This housing joins a robot's roll hub to its wrist, holds two drives beside a central pipe, and must keep coolant out; 2,000 a year. From the rear face on the roll axis (positions are toward the motor side / up), the hub has an 80 mm spigot and twelve M5 on a 90 circle; the wrist bolts on 267 mm ahead with M6 at 8/±38 and 33/±45, M5 at 76/43 and 66.5/−43.7, and 5 mm dowels at 20/±42. The front wall also takes a 54 mm bush on the axis, a motor with a 50 mm pilot at 61.4/−6.2, and a 19 mm bearing at 58.1/30.9; a gear case sits on ledges 32 mm toward the motors, with M4 165 ahead at ±41 up and 5 mm dowels 174 ahead at 41 up and 139 ahead at −41, and a side cover closes at 62 mm, with M4 every 40 from 77 to 237 ahead at ±53.5 up. At peak it bends with about 400 N m at the rear and twists with 87 N m.

Both drives must go in from the side, so the forearm is a trough: closed round the pipe, open toward the motors, and tied together by a rear flange and a front wall. It is A356, gravity die cast on a sand core, heat treated to T6 and milled from three sides. Every gram here loads the joints behind it, which rules out iron.

The section is 118 mm high. Its walls are about 7 to 11 mm thick. Beside the opening they are about 9 mm, which takes the ten M4 threads for the cover. The front wall is milled to 8 mm where the motor sits. Round the wrist's four M6 threads it is 10 mm, and they break through into the trough, so their bolts go in with threadlocker, which also keeps coolant out. Motor seat, bearing seat and the wrist's dowel holes are all cut from the front, because together they set the gear centres across the wrist joint. The rear flange takes M5 threads 13.5 mm deep.

The model, in FreeCAD:

```python
"""Forearm. The origin lies on the roll axis, 153 behind the rear face; forward is -Y, up is +Z, and the motors lie toward -X."""

import math

import FreeCAD as App
import Part
from FreeCAD import Vector

PX = Vector(1, 0, 0)
NX = Vector(-1, 0, 0)
PY = Vector(0, 1, 0)
NY = Vector(0, -1, 0)
PZ = Vector(0, 0, 1)
FRONT = App.Placement(Vector(), App.Rotation(PX, 90))  # outlines in (x, z), heights forward, along -y
PLAN = App.Placement()
PITCH = {2.5: 0.45, 3: 0.5, 4: 0.7, 5: 0.8, 6: 1, 8: 1.25, 10: 1.5, 12: 1, 15: 1, 16: 2, 25: 1.5, 36: 1.5}  # M12, M15, M25 and M36 are fine threads
TAP_DRILL = {3: 2.5, 4: 3.3, 5: 4.2, 6: 5, 8: 6.8, 10: 8.5, 12: 11, 16: 14, 25: 23.5}
CLEAR = {2.5: 2.9, 3: 3.4, 4: 4.5, 5: 5.5, 6: 6.6, 8: 9, 10: 11, 16: 18}
DRAFT = 1.5
LEAD_IN = 0.5
DRILL_POINT = 140
POINT = math.tan(math.radians(90 - DRILL_POINT / 2))
TOP = 0.01  # a cutter stands so far out of its mouth
TICK_W, TICK_DEPTH = 2, 0.6


def faced(at, out):
    """Everything beyond this plane is milled off."""
    return [prism(plane_at(at, out), oblong(-1000, 1000, -1000, 1000), 0, 20)]


def pad(at, out, w, h, over, r=10):
    """A flat, w along the first axis of its plane, milled by a cutter of radius r."""
    return [prism(plane_at(at, out), oblong(-w / 2, w / 2, -h / 2, h / 2, r), 0, over)]


def pocket(spots, out, d, depth):
    return [turned([(0, TOP), (d / 2, TOP), (d / 2, -depth), (0, -depth)], p, out) for p in spots]


def seat(spots, out, d, depth):
    """An H7 bore with a lead-in."""
    r = d / 2
    return [turned([(0, TOP), (r + LEAD_IN + TOP, TOP), (r, -LEAD_IN), (r, -depth), (0, -depth)], p, out) for p in spots]


def drilled(spots, out, d, depth):
    r = d / 2
    return [turned([(0, TOP), (r, TOP), (r, -depth), (0, -depth - r * POINT)], p, out) for p in spots]


def tapped(spots, out, m, depth):
    r = m / 2
    d, deep = tap_drill(m, depth)
    profile = [(0, TOP), (r, TOP), (r, -depth), (d / 2, -depth), (d / 2, -deep), (0, -deep - d / 2 * POINT)]
    return [turned(profile, p, out) for p in spots]


def tick(at, out, w=TICK_W, h=TICK_W):
    """A zero mark. It lines up with its mate across the joint when the axis stands at 0."""
    return pad(Vector(at) - out * TICK_DEPTH, out, w, h, TICK_DEPTH + 0.1, TICK_W / 2)


def reamed(spots, out, d, depth):
    """Dowel holes, H7, with a lead-in. On the mill the reamer stops short of the drill."""
    r = d / 2
    profile = [(0, TOP), (r + LEAD_IN + TOP, TOP), (r, -LEAD_IN), (r, -depth),
               (r - 0.1, -depth), (r - 0.1, -depth - 1), (0, -depth - 1 - r * POINT)]
    return [turned(profile, p, out) for p in spots]


def plane_at(at, out):
    """A plane that looks along out. Its first axis is Y if it looks along X, else X."""
    first = PY if abs(out.x) > 0.9 else PX
    return App.Placement(Vector(at), App.Rotation(first, out.cross(first), out, "ZXY"))


def polar(r, angle, about=(0, 0)):
    return about[0] + r * math.cos(math.radians(angle)), about[1] + r * math.sin(math.radians(angle))


def both(half, axis=0):
    """An outline from its half, mirrored in the given coordinate."""
    other = [tuple(-v if i == axis else v for i, v in enumerate(p)) for p in reversed(half) if p[axis]]
    return [*half, *other]


def outline(points):
    """A closed wire through (x, y) or (x, y, corner radius)."""
    corners = []
    for before, p, after in zip([points[-1], *points], points, [*points[1:], points[0]]):
        here, radius = Vector(p[0], p[1], 0), p[2] if len(p) > 2 else 0
        if not radius:
            corners.append([here])
            continue
        a = (Vector(before[0], before[1], 0) - here).normalize()
        b = (Vector(after[0], after[1], 0) - here).normalize()
        half = a.getAngle(b) / 2
        middle = (a + b).normalize()
        corners.append([here + a * (radius / math.tan(half)),
                        here + middle * (radius / math.sin(half) - radius),
                        here + b * (radius / math.tan(half))])
    edges = []
    for corner, following in zip(corners, [*corners[1:], corners[0]]):
        if len(corner) > 1:
            edges.append(Part.Arc(*corner).toShape())
        if (corner[-1] - following[0]).Length > 1e-6:
            edges.append(Part.LineSegment(corner[-1], following[0]).toShape())
    return Part.Wire(edges)


def oblong(x0, x1, y0, y1, r=0):
    return [(x0, y0, r), (x1, y0, r), (x1, y1, r), (x0, y1, r)]


def offset(plane, height):
    return plane * App.Placement(Vector(0, 0, height), App.Rotation())


def stack(plane, sections):
    """A loft through (height, outline) on a plane."""
    wires = [outline(points).transformed(offset(plane, h).toMatrix()) for h, points in sections]
    return Part.makeLoft(wires, True, True)


def prism(plane, points, start, end):
    solid = Part.Face(outline(points)).extrude(Vector(0, 0, end - start))
    return solid.transformed(offset(plane, start).toMatrix())


def turned(profile, at, out):
    """A profile of (r, z), revolved about out."""
    points = [Vector(r, 0, z) for r, z in profile]
    solid = Part.Face(Part.makePolygon([*points, points[0]])).revolve(Vector(), PZ, 360)
    return solid.transformed(plane_at(at, out).toMatrix())


def boss(at, out, d, length, slope=DRAFT):
    """A cone with draft, d across at its root."""
    tip = d / 2 - length * math.tan(math.radians(slope))
    return turned([(0, 0), (d / 2, 0), (tip, length), (0, length)], at, out).rotated(Vector(at), out, 37)


def tap_drill(m, depth):
    """Diameter and full depth of the hole under a thread."""
    return TAP_DRILL[m], depth + 2 * PITCH[m]


def machine(piece, cuts):
    """Takes a list of machined features from the piece."""
    for cut in cuts:
        piece = piece.cut(cut)
    return piece


def ahead(f, spot=(0, 0)):
    """The point f ahead of the origin, at (x, z) of the section."""
    return spot[0], -f, spot[1]


class Motor:
    """A flange servo motor, its shaft along +Z. shoulder is measured ahead of the flange."""

    def __init__(self, frame, pilot, pcd, screw, shoulder):
        self.frame = frame
        self.pilot = pilot
        self.pcd = pcd
        self.screw = screw
        self.shoulder = shoulder


SMALL = Motor(60, 50, 70, 5, 13)
B6800 = (10, 19, 5)
SEALS = {"Shaft seal": (12, 16, 3)}
DOWEL_D = 5
DOWEL_L = 12
MODULE = 1
PINION_Z = 18
WHEEL_Z = 30
CENTRES = MODULE * (PINION_Z + WHEEL_Z) / 2
ROOT_F = 153
HUB_BORE = 75
ROOT_SPIGOT = 80
ROOT_SCREWS = [polar(45, 15 + 30 * k) for k in range(12)]
SMALL_SCREWS = [polar(SMALL.pcd / 2, 45 + 90 * k) for k in range(4)]
JOINT_F, FORE_WALL, COVER_X, CHEEK_X, FORE_INSIDE = 420, 8, -62, -102, 48.3
FORE_FULL = [(51, 22, 30), (22, 58.4, 30), (0, 59, 0), (-77, 57, 12), (CHEEK_X, 32, 12)]
FORE_ROWS = [
    (170, [(51, 22, 30), (22, 56, 30), (0, 56.6, 0), (-68, 54.8, 12), (-86, 30, 12)]),
    (178, [(51, 22, 30), (22, 57.5, 30), (0, 58.1, 0), (-74, 56.2, 12), (-95, 32, 12)]),
    (205, FORE_FULL),
    (385, FORE_FULL),
    (JOINT_F + 3.5, [(34, 15, 22), (3, 56, 3), (0, 58, 0), (-77, 57, 12), (CHEEK_X, 32, 12)]),
]
FORE_ROOM = [(180, 44), (383, 44), (JOINT_F - FORE_WALL - 2, 29)]  # f, and how far the room reaches in +x
COVER_SCREWS = [(-f, z) for f in (230, 270, 310, 350, 390) for z in (-53.5, 53.5)]
DOWELS = [(-20, 42), (-20, -42)]  # they set the mesh of the spur gears across the joint to the wrist
J5_PINION, J6_PINION = (-77.5, -24), (-79.5, 20)
J5_ANGLE = 48
SHAFT_ANGLE = 27
J5_MOTOR, LONG_SHAFT = polar(CENTRES, J5_ANGLE, J5_PINION), polar(CENTRES, SHAFT_ANGLE, J6_PINION)
J5_MOTOR_F = JOINT_F - FORE_WALL
FRONT_GEAR_F = J5_MOTOR_F + SMALL.shoulder
SPACER_L = 4
FRONT_BEARING_F = FRONT_GEAR_F - SPACER_L - B6800[2]
SHAFT_SEAT, (_, SHAFT_SEAL_D, SHAFT_SEAL_W) = B6800[1] - 0.005, SEALS["Shaft seal"]  # K6, not H7: the bearing's outer ring is lightly pressed in to its shoulder
FRONT_SEAL_F = FRONT_BEARING_F - SHAFT_SEAL_W
LEDGE_X = -32
EAR_Z = 41
J6_CASE_SCREWS = [(-318, z) for z in (-EAR_Z, EAR_Z)]
J6_CASE_DOWELS = [(-327, EAR_Z), (-292, -EAR_Z)]
WRIST_BOLTS = [(-8, 38), (-8, -38), (-33, 45), (-33, -45)]
WRIST_INNER_BOLTS = [(-76, 43), (-66.5, -43.7)]
BUSH_D = 54
COLLAR_D = 58
COLLAR_T = 2
FOREARM_CUTS = [
    *pad((COVER_X, -J5_MOTOR_F + 135, 0), NX, 270, 150, 42),
    *pad((-30.5, -J5_MOTOR_F + 10, J5_MOTOR[1]), NX, 20, SMALL.frame + 22, 31.5),
    *[c for y, z in J6_CASE_SCREWS for c in pad((LEDGE_X, y + 11, math.copysign(38.2, z)), NX, 76, 20, 3)],
    *reamed([(LEDGE_X, *p) for p in J6_CASE_DOWELS], NX, DOWEL_D, DOWEL_L / 2),
    *tapped([(COVER_X, *p) for p in COVER_SCREWS], NX, 4, 8),
    *tapped([(LEDGE_X, *p) for p in J6_CASE_SCREWS], NX, 4, 8.5),
    *faced(ahead(ROOT_F), PY),
    *seat([ahead(ROOT_F)], PY, ROOT_SPIGOT, 4),
    *tapped([ahead(ROOT_F, p) for p in ROOT_SCREWS], PY, 5, 13.5),
    *tick(ahead(ROOT_F, (55, 0)), PY, 6),
    *faced(ahead(JOINT_F), NY),
    *pocket([ahead(JOINT_F)], NY, COLLAR_D, COLLAR_T),
    *seat([ahead(JOINT_F - COLLAR_T)], NY, BUSH_D, FORE_WALL + 1),
    *reamed([ahead(JOINT_F, p) for p in DOWELS], NY, DOWEL_D, DOWEL_L / 2),
    *seat([ahead(JOINT_F, J5_MOTOR)], NY, SMALL.pilot, FORE_WALL + 1),
    *seat([ahead(JOINT_F, LONG_SHAFT)], NY, SHAFT_SEAT, JOINT_F - FRONT_BEARING_F),
    *seat([ahead(FRONT_BEARING_F, LONG_SHAFT)], NY, SHAFT_SEAL_D, SHAFT_SEAL_W),
    *drilled([ahead(FRONT_SEAL_F, LONG_SHAFT)], NY, 14.5, 5),
    *drilled([ahead(JOINT_F, p) for p in WRIST_INNER_BOLTS], NY, CLEAR[5], FORE_WALL + 1),
    *tapped([ahead(JOINT_F, (x + J5_MOTOR[0], z + J5_MOTOR[1])) for x, z in SMALL_SCREWS], NY, SMALL.screw, FORE_WALL + 2),
    *tapped([ahead(JOINT_F, p) for p in WRIST_BOLTS], NY, 6, 13),
]

forearm_skin = stack(FRONT, [(f, both(half, 1)) for f, half in FORE_ROWS])

forearm_form = forearm_skin.common(prism(PLAN, [
    (0, -170.1), (60, -171.5), (60, -JOINT_F - 1.5), (0, -JOINT_F - 3), (-110, -JOINT_F - 1),
    (-110, 1 - J5_MOTOR_F), (COVER_X - 2, 2 - J5_MOTOR_F), (COVER_X - 2, -171.5)], -70, 70))
root = boss(ahead(180), PY, 111, 184 - ROOT_F).common(
    prism(PLAN, both([(0, 2.5 - ROOT_F), (60, 1 - ROOT_F), (60, -200)]), -70, 70))
forearm_form = forearm_form.fuse(root).removeSplitter()

forearm_rooms = stack(FRONT, [
    (f, both([(x, 0.42 * x, 12), (x - 30, FORE_INSIDE, 12), (-125, FORE_INSIDE, 1)], 1)) for f, x in FORE_ROOM])
for y, z in J6_CASE_SCREWS:
    s = math.copysign(1, z)
    ledge = [(LEDGE_X - 2, s * 60), (LEDGE_X - 2, s * 36, 2), (-20, s * 36, 2), (-8, s * 60)]
    forearm_rooms = forearm_rooms.cut(prism(FRONT, ledge, -y - 36, -y + 15))
forearm_rooms = forearm_rooms.fuse(boss(ahead(ROOT_F - 20), NY, HUB_BORE + 1, 50, slope=0))
for p, d in (((0, 0), BUSH_D), (J5_MOTOR, SMALL.pilot)):
    forearm_rooms = forearm_rooms.fuse(boss(ahead(JOINT_F + 20, p), PY, d - 5, 34, slope=0))
forearm_rooms = forearm_rooms.removeSplitter()

forearm = machine(forearm_form.cut(forearm_rooms), FOREARM_CUTS)

result = forearm.removeSplitter()
Part.show(result)
```
